Each tail boom of a drone is a 34.9 mm tube that carries the loads, with a smooth casing round it. This part is the casing's upper half, 1,996 mm long. Measured from its rear end on the tube's axis, it meets a tail socket 23 mm in half width and 25 mm high at 0, and a nose cap 23 mm in half width and 23 mm high at 1,996 mm. The tube ends at 1,396 mm, and the casing runs on without it. It is fixed to formers at 8, 416, 806 and 1,696 mm, and to strips behind both side seams that reach 4.5 mm above the axis. Two metal blocks, 12.7 mm long and 52 mm wide, rise through it at 1,188 and 1,383 mm to meet the wing 31 mm above the axis. A cable way of 12 mm passes at 1,428 mm. It sees air flow, handling and sun. Forty are needed a year.

With the tube taking the bending as far as 1,396 mm, the casing round it only has to hold its shape in the wind and in people's hands. Ahead of the tube, the casing's two halves also carry themselves and the nose cap from the front block. A push of 20 N at the front end, 613 mm from that block, bends them by 12 N·m. That is some 7 MPa in the skins beside the block's window, against about 40 MPa that ASA bears. ASA at 1 mm does both in sunlight, and this half weighs about 0.2 kg.

Splitting the casing at the tube's axis gives an open half that can be thermoformed over one tool. The sides lean in by 3° for release. The section is a rounded box, 30 mm in half width and 30 mm high along the middle, which gives the wing blocks their width and leaves room round the tube.

The edges lap onto the seam strips, so the thin rims are glued over a surface and not only edge to edge. Routed windows of 16.7 × 54 mm clear the blocks by 2 mm lengthwise and 1 mm sideways. The cable hole is 16 mm, 4 mm over the cable way, to take up errors in forming and gluing.

CAD program (CadQuery, mm):

```python
"""Boom upper shell. x runs forward along the tube's axis, with the shell's rear end at x = -1116; z points up."""

import math
import cadquery as cq

SKIN = 1
PARTING = 0.08
SLOT_R = 2.5
DRAFT = math.tan(math.radians(3))  # of the sides at the parting
CABLE_HOLE = 12
HINGE_X = 62
TAIL_LOOM_X = 250
WING_BOLTS = ((10, 8), (205, 23))  # x, and height of the head's seat
BOOM_JOINT = -1116
BOOM_CAP = 880
BOOM = ((-1364, 19, 21, 21), (-1300, 22, 26, 24), (-1116, 23, 27, 25), (-600, 26, 34, 28), (-150, 30, 42, 30), (200, 30, 46, 30), (420, 30, 44, 30),
        (700, 28, 28, 31), (820, 26, 18, 29), (880, 23, 14, 23), (906, 18, 11, 16), (916, 11, 7, 9))
BOOM_HIGH = tuple((x, half, height, 4) for x, half, _, height in BOOM)
BOOM_BLOCK = 12.7
BOOM_BLOCK_WIDTH = 52
PX = (1, 0, 0)
NX = (-1, 0, 0)


def curve(points):
    return cq.Edge.makeSpline([cq.Vector(*p) for p in points], parameters=list(range(len(points))))


def line(a, b):
    return cq.Edge.makeLine(cq.Vector(*a), cq.Vector(*b))


def steps(a, b, pitch):
    count = max(3, round(abs(b - a) / pitch))
    return [a + (b - a) * k / count for k in range(count + 1)]


def span(values, x):
    """Index of the interval of the rising values that holds x, or of the nearest one."""
    return min(max(sum(v <= x for v in values) - 1, 0), len(values) - 2)


def row_at(rows, x):
    """The row at x, on curves that pass through the given rows without overshoot and run on straight past their ends."""
    k = span([r[0] for r in rows], x)
    h, out = rows[k + 1][0] - rows[k][0], []
    t = (x - rows[k][0]) / h
    for i in range(1, len(rows[0])):
        rates = [(b[i] - a[i]) / (b[0] - a[0]) for a, b in zip(rows, rows[1:])]
        slopes = [rates[0], *(2 * p * q / (p + q) if p * q > 0 else 0 for p, q in zip(rates, rates[1:])), rates[-1]]
        a, b, p, q = rows[k][i], rows[k + 1][i], slopes[k], slopes[k + 1]
        out.append((1 + 2 * t) * (1 - t) ** 2 * a + t * (1 - t) ** 2 * h * p + t * t * (3 - 2 * t) * b + t * t * (t - 1) * h * q if 0 <= t <= 1 else a + t * (b - a))
    return out


def hoop(rows, x, inset=0):
    """Half a section of the boom as (y, z) points from left to right, inset square to the surface."""
    half, high, power = row_at(rows, x)
    fine = [(math.cos(t) / r * (half - DRAFT * abs(z)), z) for t in steps(0, math.pi, math.pi / 720)
            for r in [(abs(math.cos(t)) ** power + abs(math.sin(t)) ** power) ** (1 / power)] for z in [high * math.sin(t) / r]]
    run, points, normals = [0], [], []
    for a, b in zip(fine, fine[1:]):
        run.append(run[-1] + math.dist(a, b))
    for s in steps(0, run[-1], run[-1] / 24):
        k = span(run, s)
        (y0, z0), (y1, z1), t = fine[k], fine[k + 1], (s - run[k]) / (run[k + 1] - run[k])
        points.append((y0 + (y1 - y0) * t, z0 + (z1 - z0) * t))
        normals.append(cq.Vector(z1 - z0, y0 - y1).normalized())
    if not inset:
        return points
    moved = []
    for (y, z), normal, ahead, behind in zip(points, [cq.Vector(*PX), *normals[1:-1], cq.Vector(*NX)], hoop(rows, x + 1), hoop(rows, x - 1)):
        depth = inset * math.hypot(1, (cq.Vector(*ahead) - cq.Vector(*behind)).dot(normal) / 2)
        moved.append((y - depth * normal.x, z - depth * normal.y))
    return moved


def stations(x0, x1, pitch):
    """Closer toward the ends."""
    return [x0 + (x1 - x0) * (t - math.sin(math.tau * t) / math.tau / 2) for t in steps(0, 1, pitch / (x1 - x0))]


BLOCK_X = [HINGE_X + x for x, _ in WING_BOLTS]
pitch = 60

wires = []
for x in stations(BOOM_JOINT, BOOM_CAP, pitch):
    outer, inner = ([(x, y, max(abs(z), PARTING)) for y, z in hoop(BOOM_HIGH, x, inset)] for inset in (0, SKIN))
    wires.append(cq.Wire.assembleEdges([curve(outer), line(outer[-1], inner[-1]), curve(inner[::-1]), line(inner[0], outer[0])]))
shell = cq.Workplane(obj=cq.Solid.makeLoft(wires))

# Routed openings
block_window = cq.Sketch().rect(BOOM_BLOCK + 4, BOOM_BLOCK_WIDTH + 2).vertices().fillet(SLOT_R).reset()
for x in BLOCK_X:
    shell = shell.cut(cq.Workplane("XY", origin=(x, 0, 0)).placeSketch(block_window).extrude(200))
shell = shell.cut(cq.Workplane("XY", origin=(HINGE_X + TAIL_LOOM_X, 0, 0)).circle((CABLE_HOLE + 4) / 2).extrude(200))

result = shell
```
